A truck's plastic hood is held by an M8 screw at each side of its rounded tail. The screw's clamping force would crush the skin, and its head would catch clothing. This part goes between the screw, the hood and the steel behind.

- The hood's skin is 4 mm thick, with a 22.3 mm hole.
- The threaded steel face lies 9.58 mm behind the hood's outer surface.
- The screw is an M8 x 16 button head, 14 mm across and 4.4 mm high, tightened to about 10 kN.
- The head must sit below the surface, with room for a key.
- The hood must not pull off over it.
- It stays in the hood when the hood comes off.
- Visible from outside; 120 a year.

The clamping force must run from the screw's head straight to the steel, so I make a solid cup that stands on the steel face. It is turned and bored from 6061-T6 bar.

The body is 22 mm in diameter and 9.58 mm long up to the rim, so the rim's underside comes level with the hood's outer surface. The rim is 28 mm across and 1 mm thick. It overlaps the hole by almost 3 mm all round and keeps the hood on. The cup is bonded into the hood, so it cannot get lost.

The floor is 2.5 mm thick with a 9 mm hole. Under the head, 10 kN on 90 mm² gives 111 MPa, which the alloy bears. The 18 mm bore leaves 2 mm around the head, and the head ends 3.7 mm below the rim.

CAD program (build123d, mm):

```python
"""Screw cup. It stands on the steel face at z = 0, and z runs outward to its rim."""

import math
from functools import cache
from build123d import *

T10 = 9.53
CLEAR = {3: 3.4, 4: 4.5, 5: 5.5, 6: 6.6, 8: 9, 10: 11, 12: 13.5, 16: 17.5}  # ISO 273 medium


def contour(points, closed=True):
    """Lines through (x, y) points; a point (x, y, r) is a corner rounded to r."""
    spots, corners = [Vector(*p[:2]) for p in points], []
    for k, (p, here) in enumerate(zip(points, spots)):
        if len(p) < 3:
            corners.append((here, None, here))
            continue
        back, ahead = (spots[k - 1] - here).normalized(), (spots[(k + 1) % len(spots)] - here).normalized()
        half = math.radians(back.get_angle(ahead)) / 2
        reach = p[2] / math.tan(half)
        corners.append((here + back * reach, here + (back + ahead).normalized() * (p[2] / math.sin(half) - p[2]), here + ahead * reach))
    edges = []
    for k, (start, middle, end) in enumerate(corners):
        if middle is not None:
            edges.append(Edge.make_three_point_arc(start, middle, end))
        following = corners[(k + 1) % len(corners)][0]
        if (closed or k + 1 < len(corners)) and (following - end).length > 1e-4:
            edges.append(Edge.make_line(end, following))
    return Wire(edges)


def outline(points):
    """The face inside a contour, looking up."""
    face = Face(contour(points))
    return face if face.normal_at().Z > 0 else -face


def spun(profile):
    """A turned body from its (radius, z) half section."""
    return Solid.revolve(Plane.XZ * outline(profile), 360, Axis.Z)


def turned(profile):
    with BuildPart() as part:
        add(spun(profile))
    return part.part


CUP_RIM, CUP_D, CUP_BORE = 28, 22, 18
LUG_FACE = T10 + 0.05  # depth of the threaded steel face behind the hood's outer surface
SCREW_CUP = [(CLEAR[8] / 2, 0), (CUP_D / 2, 0), (CUP_D / 2, LUG_FACE), (CUP_RIM / 2, LUG_FACE), (CUP_RIM / 2, LUG_FACE + 1), (CUP_BORE / 2, LUG_FACE + 1),
             (CUP_BORE / 2, 2.5), (CLEAR[8] / 2, 2.5)]  # its rim lies over the hood


@cache
def make_screw_cup():
    return turned(SCREW_CUP)


result = make_screw_cup()
```
